- Connects a crank bearing to the piston of a dry vacuum pump. There is no wrist pin: the piston is fixed to the rod and rocks about 4° each way.
- Datum: the bearing's centre. The bearing is steel, 47 mm outside and 12 mm wide, with C4 clearance to allow for a tight press; its inner ring is 32 mm across.
- The piston's crown face lies 74 mm above. It carries a PTFE cup with a 40 mm hole under a clamping disc, held by an M6 screw that reaches 10 mm into the rod.
- The cup's lip hangs 5.6 mm down round the crown, 64.4 mm across inside at the top. Room air must reach it from below. The cylinder's bore is 66 mm.
- The rod passes a slot at least 30 mm wide in the crankcase deck.
- Round the shaft there is 10 mm of room toward the motor and 8 mm toward the counterweight, from the bearing's mid-plane.
- Load: 0.093 MPa on the bore, 318 N of pull; 5 mm crank, 1,450 rpm, up to 90 °C.
- 3,000 a year, two per product.

Eye, web and crown are one aluminium die casting, which keeps the moving mass low and pays at 3,000 a year. The eye, the crown face and the M6 thread are machined, because they set the bearing's fit and the piston's height.

- **Eye:** bored to 46.95 mm, 0.05 under the bearing. Aluminium grows more than steel: 47 x 9 x 10⁻⁶ x 70 K = 0.03 mm at 90 °C, so the fit stays tight. A lip with a 43 mm opening stops the outer ring and clears the inner one.
- **Crown:** 62 mm across. This leaves over 1 mm inside the cup's lip, where room air enters and presses the lip outward. It is 2.5 mm thick at the rim and 6 mm near the middle, where the load gathers.
- **Boss and web:** the 12 mm boss round the thread has at least 85 mm² of section, so 318 N gives at most 3.7 MPa. The web is 6 mm thick and narrows from 20 to 14 mm toward the crown, well inside the 30 mm slot.

The model, in CadQuery:

```python
"""Piston rod. The origin is the bearing's centre; the crown lies above it toward +Y, and the motor toward -Z."""

import cadquery as cq

BORE = 66
BEARING_OD = 47
BEARING_W = 12
ROD_L = 74
ROD_EYE = 55
PISTON_D = BORE - 4
EYE_D, EYE_LIP, EYE_LIP_D, LEAD_IN = BEARING_OD - 0.05, 1.5, 43, 0.5


def turned(points, plane="XZ", origin=(0, 0, 0)):
    """An outline of (diameter, height), closed along the axis and revolved about it."""
    outline = [(0, points[0][1]), *[(d / 2, h) for d, h in points], (0, points[-1][1])]
    return (
        cq.Workplane(plane, origin=origin)
        .polyline(outline)
        .close()
        .revolve(360, (0, 0), (0, 1))
    )


half = BEARING_W / 2
eye = turned([(ROD_EYE - 0.5, -half - EYE_LIP), (ROD_EYE, 0), (ROD_EYE - 0.4, half)])

web = (
    cq.Workplane("XY")
    .polyline([(-10, 24), (10, 24), (7, ROD_L - 5), (-7, ROD_L - 5)])
    .close()
    .extrude(3, taper=3)
)
web = web.union(web.mirror("XY"))

piston = turned(
    [(5, -22), (12, -18), (12, -6), (PISTON_D, -2.5), (PISTON_D, 0)],
    plane="XY",
    origin=(0, ROD_L, 0),
)
piston = piston.edges(cq.selectors.NearestToPointSelector((0, ROD_L - 6, 0))).fillet(2)

screw_hole = cq.Workplane("XZ", origin=(0, ROD_L, 0)).circle(6 / 2).extrude(12)
lip = turned([(EYE_LIP_D, -half - EYE_LIP), (EYE_LIP_D + 0.8, half)])
seat = turned([(EYE_D, -half), (EYE_D, half - LEAD_IN), (EYE_D + 2 * LEAD_IN, half)])

result = eye.union(web).union(piston).cut(screw_hole).cut(lip).cut(seat)
```
